Four of these carry the bridge of a cake cutter on two round bars, so we need 160 a year. Each holds one plain bush and is fixed to the bridge's end plate.

Datum is the bar's axis. The bar is 28 thick and horizontal. The end plate is 12.7 steel, stands upright beside the bar with its face 25.4 from the axis, and can be drilled to suit. The bush is a flanged polymer one: 32 outside, pressed in, 28 long under a flange that is 39 across. A belt runs along the bar, 57 above its axis.

The bush may see 500 N in any direction across the bar. Both blocks on a bar must line up closely enough to slide freely, although plates and holes never come out perfect, and a block must go back to the same place after service. Moist air, wiped daily.

Alignment can't come from drilled holes alone, so the block is set true on its bar first and fixed for good afterwards. Two M6 screws, 20 mm above and below the axis, clamp it with a little play. Two 4 mm dowel holes are then reamed through plate and block together.

The dowels stand on opposite corners, 40 mm apart in height and 24 mm along the bar. That makes the block 38 mm long, with 5 mm of metal beyond each dowel, and the bush's 28 mm fit easily.

I mill it from 6061 and anodise it: light on a moving bridge, and good in moist air. The section is 46.4 x 52 mm. It leaves 5 mm behind the 32 mm bore, 10 mm above and below it, and 9.4 mm toward the plate. 500 N on a 28 x 28 mm bearing area is only 0.6 MPa. The top stays 31 mm under the belt. The free corners are rounded to 8 mm for wiping.

The part in CadQuery (millimetres):

```python
"""Y block."""

import cadquery as cq

SIDES = (-1, 1)
PITCH = {6: 1}
LEAD_IN = 0.5
DOWEL_D, DOWEL_L, DOWEL_FIT, DOWEL_OFFSET = 4, 16, 0.02, 12  # ISO 2338: reamed this much under through both pieces, then opened as much over in the plate
BAR_BUSH = 32
BLOCK_L = 38
BLOCK_FACE = 25.4
Y_BLOCK_SCREW = 20


def tap(body, points, m, depth):
    """A blind thread, drilled two and a half pitches deeper."""
    body = body.pushPoints(points).hole(m, depth)
    return body.pushPoints(points).hole(m - PITCH[m], depth + 2.5 * PITCH[m])


def dowel_seats(body, points):
    """Blind, and tight on their dowels."""
    return body.pushPoints(points).hole(DOWEL_D - DOWEL_FIT, DOWEL_L / 2 + 2)


def bush_block(bore, screw, *flank):
    """The bar runs along z, between two flanks with these corners; the block is screwed and dowelled on by its +x face."""
    face = flank[-1][0]
    housing = (
        cq.Workplane("XY")
        .polyline([(x, -y) for x, y in flank] + list(flank[::-1]))
        .close()
        .extrude(BLOCK_L / 2, both=True)
        .edges("|Z and <X")
        .fillet(8)
        .faces(">Z")
        .workplane(origin=(0, 0, 0))
        .cskHole(bore, bore + 2 * LEAD_IN, 90)
        .copyWorkplane(cq.Workplane("YZ", origin=(face, 0, 0)))
    )
    housing = tap(housing, [(end * screw, 0) for end in SIDES], 6, 14)
    return dowel_seats(housing, [(end * screw, end * DOWEL_OFFSET) for end in SIDES])


result = bush_block(BAR_BUSH, Y_BLOCK_SCREW, (-21, 26), (BLOCK_FACE, 26))
```
